People turn a 50 mm ball valve with this handle and read its position from it. Heights z are from the pipe's axis.
- Stem: tapered drive, z = 63 to 83, 19 mm round with flats 15 mm apart, 0.6 degrees a side.
- Body's neck: 27.2 mm across, with two lugs to radius 16.2 from z = 43.5 to 60. They leave two free quarters, with faces 2.5 mm off the centre planes.
- Union nuts: radius 50, from 23.5 to 54.5 mm along the pipe; fingers must fit above them.
- It also keys a screwed ring, whose mouth is 40.9 mm across and 5 mm deep, with two 5 mm dogs reaching in to radius 19.
- 7 N m to turn, with at most 120 N at the end; 250 N there against a stop.
- Top below z = 120; reach below 80 mm.
- Comes off by hand; 100,000 a year.

A 70 mm arm turns 7 N m into 100 N at its tip and stays inside the 80 mm limit. A 43 mm arm opposite gives the other fingers a hold. Both lie along the pipe when open, and rise in a V that leaves about 17 mm or more over the nuts.

It is moulded in blue PVC in one straight pull. The mould parts along the crease round the arms, and one core forms the hollow underside, with 3.2 mm walls in the arms.

The socket has only 0.04 mm of play across the flats. Two small ribs in it grip the stem's taper by 0.04 mm each, so the handle pushes on and pulls off without a screw.

Two 5 mm ribs inside the hub meet the neck's lugs. At 250 N each carries 590 N and bears with about 20 MPa. The hub is 40.6 mm across, with two notches for the ring's dogs.

CAD program (FreeCAD, mm):

```python
"""Handle."""

from math import radians, tan

import FreeCAD as App
import Part
from FreeCAD import Vector

DRAFT = 1
CORE_DRAFT = 0.6
PLAY = 0.3  # on the diameter of what turns or slides, on the radius of the threads
NECK_STEP = 43.5
STEM_BORE_R = 11
DOG, DOG_LONG = 5, 5
BALL_BORE_R = 19
STEM_R = STEM_BORE_R - 0.05
DRIVE_R, DRIVE_FLATS, DRIVE_Z = 9.5, 15, 63
HUB_R, HUB_Z = 20.3, 44
CREASE = [(-43, 14, 84.7), (-7.5, 19.2, 78.3), (7.5, 19.2, 78.3), (70, 7.5, 102)]  # x, half width, z; the mould parts here
RIDGE = [(-36.5, 95.7), (5.5, 94), (63, 108)]  # x, z along the crowned top
UNDERSIDE = [(-42.7, 72.6), (-7, 61.7), (7, 62.5), (68, 95.3)]
LEAN, CROWN_R = 9, 90
HANDLE_CORNER, HANDLE_EDGE, HANDLE_RIM = 2.5, 1, 1.5
HANDLE_WALL, HUB_BORE_R, BOSS_R = 3.2, 16.6, 12.5
DRIVE_PLAY, FLATS_PLAY = 0.2, 0.04  # the socket's play on the drive's diameter and across its flats
GRIP_RIB_R, GRIP = 1, 0.04  # two ribs in the socket, each this tight on the stem's taper, hold the handle on
STOP_RIB, STOP_RIB_X, STOP_RIB_Z = 5, 14, 45  # two ribs down the hub's wall meet the neck's lugs

UP = Vector(0, 0, 1)


def slope(run, angle=DRAFT):
    return run * tan(radians(angle))


def cone(radius, z, top, taper):
    """A round core or boss from z to top, narrowing upwards by the taper."""
    return Part.makeCone(radius, radius - slope(top - z, taper), top - z, Vector(0, 0, z))


def block(x, length, width, z, top, taper):
    """A rectangular block from x onwards, narrowing upwards by the taper on all sides."""
    inset = slope(top - z, taper)
    side = width / 2
    wedge = Part.makeWedge(
        x, 0, -side, -side + inset, x + inset,
        x + length, top - z, side, side - inset, x + length - inset,
    )
    # a wedge narrows along y: stand it up
    return wedge.rotated(Vector(), Vector(1, 0, 0), 90).translated(Vector(0, 0, z))


def pair(tool):
    """The tool and its twin across the axis."""
    return tool.fuse(tool.rotated(Vector(), UP, 180))


def drive(top, play=0, flats_play=0):
    """The stem's tapered drive with its two flats, or the handle's socket for it."""
    flats = DRIVE_FLATS + flats_play
    return cone(DRIVE_R + play / 2, DRIVE_Z, top, CORE_DRAFT).common(
        block(-flats / 2, flats, 2 * STEM_R, DRIVE_Z, top, CORE_DRAFT)
    )


def profile(points, y):
    """The face within the points, given as x and z."""
    corners = [Vector(x, y, z) for x, z in points]
    return Part.Face(Part.makePolygon(corners + corners[:1]))


def trim_flanks(body, inset, under):
    """Trim to the handle's flanks: they lean in above the crease, and by the angle under below it."""
    for (x0, y0, z0), (x1, y1, z1) in zip(CREASE, CREASE[1:]):
        for side in (1, -1):
            for lean in (-LEAN, under):
                along = Vector(x1 - x0, side * (y1 - y0), z1 - z0)
                up = Vector(0, side * slope(1, lean), 1)
                origin = Vector(x0, side * (y0 - inset), z0)
                outward = up.cross(along) * side
                body = body.cut(Part.makeCylinder(300, 300, origin, outward))
    return body


def roof(inset):
    """What lies under the crowned top of both arms."""
    short, (valley_x, valley_z), long = RIDGE
    crown = Part.Face(Part.Wire(Part.makeCircle(CROWN_R)))
    crown = crown.rotated(Vector(), Vector(0, 1, 0), 90)
    crown = crown.translated(Vector(valley_x, 0, valley_z - inset - CROWN_R))
    arms = []
    for x, z in (short, long):
        run = Vector(x - valley_x, 0, z - valley_z).normalize() * CROWN_R
        arms.append(crown.extrude(run))
    return arms[0].fuse(arms[1])


def hub(radius, taper):
    # turned so that the seam lies where the flanks trim it off
    return cone(radius, HUB_Z, RIDGE[-1][1], taper).rotated(Vector(), UP, 90)


def rise(face):
    """The z of the face's normal at its middle."""
    u0, u1, v0, v1 = face.ParameterRange
    return face.normalAt((u0 + u1) / 2, (v0 + v1) / 2).z


(short_x, _, short_z), (long_x, _, long_z) = CREASE[0], CREASE[-1]
bevels = [
    (long_x, long_z),
    (2 * RIDGE[-1][0] - long_x, 2 * RIDGE[-1][1] - long_z),
    (2 * RIDGE[0][0] - short_x, 2 * RIDGE[0][1] - short_z),
    (short_x, short_z),
]

room = profile(
    [
        (short_x - slope(short_z), 0),
        (UNDERSIDE[-1][0] + slope(long_z), 0),
        (UNDERSIDE[-1][0], long_z + 1),
        *bevels[1:],
    ],
    -HUB_R,
)
room = room.makeOffset2D(-HANDLE_WALL, 2).extrude(Vector(0, 2 * HUB_R, 0))
room = room.common(roof(HANDLE_WALL))
room = trim_flanks(room, HANDLE_WALL, -CORE_DRAFT)
# the hub's wall, the stem's boss and the two stop ribs stay standing
room = room.cut(hub(HUB_R, -CORE_DRAFT).cut(hub(HUB_BORE_R, CORE_DRAFT)))
room = room.cut(cone(BOSS_R, DRIVE_Z, long_z, -CORE_DRAFT))
for x, z in ((STOP_RIB_X, STOP_RIB_Z), (BOSS_R - 1, DRIVE_Z)):
    width = STOP_RIB + 2 * slope(z - NECK_STEP, CORE_DRAFT)
    room = room.cut(pair(block(x, HUB_R - 1 - x, width, z, long_z, -CORE_DRAFT)))
room = room.removeSplitter()

handle = profile([*UNDERSIDE, *bevels], -HUB_R - 1).extrude(Vector(0, 2 * (HUB_R + 1), 0))
handle = handle.fuse(hub(HUB_R, -CORE_DRAFT)).common(roof(0))
handle = trim_flanks(handle, 0, CORE_DRAFT).removeSplitter()
# the tips' corners, the top's edges and the arms' lower rims
corners = [e for e in handle.Edges if abs(e.CenterOfMass.y) > 1]
corners.sort(key=lambda e: e.CenterOfMass.z)
short_tip = [e for e in corners if e.CenterOfMass.x <= RIDGE[0][0]]
long_tip = [e for e in corners if e.CenterOfMass.x >= RIDGE[-1][0]]
handle = handle.makeFillet(HANDLE_CORNER, long_tip + short_tip)
top_edges = [
    e for f in handle.Faces if rise(f) > 0.9
    for e in f.Edges if not isinstance(e.Curve, Part.Circle)
]
handle = handle.makeFillet(HANDLE_EDGE, top_edges)
rims = [
    e for f in handle.Faces if -0.99 < rise(f) < -0.8
    for e in f.Edges if abs(e.CenterOfMass.x) > HUB_R + 1
]
handle = handle.makeFillet(HANDLE_RIM, rims)
socket_top = RIDGE[1][1] - HANDLE_WALL
handle = handle.cut(room).cut(drive(socket_top, DRIVE_PLAY, FLATS_PLAY))
grip_rib = cone(GRIP_RIB_R, DRIVE_Z, socket_top, -CORE_DRAFT).translated(Vector(0, DRIVE_R - GRIP + GRIP_RIB_R, 0))
handle = handle.fuse(pair(grip_rib))
# notches for the screwed ring's dogs
handle = handle.cut(pair(block(BALL_BORE_R - PLAY, DOG, DOG + PLAY, HUB_Z, HUB_Z + DOG_LONG, DRAFT)))

result = handle.removeSplitter()
Part.show(result)
```
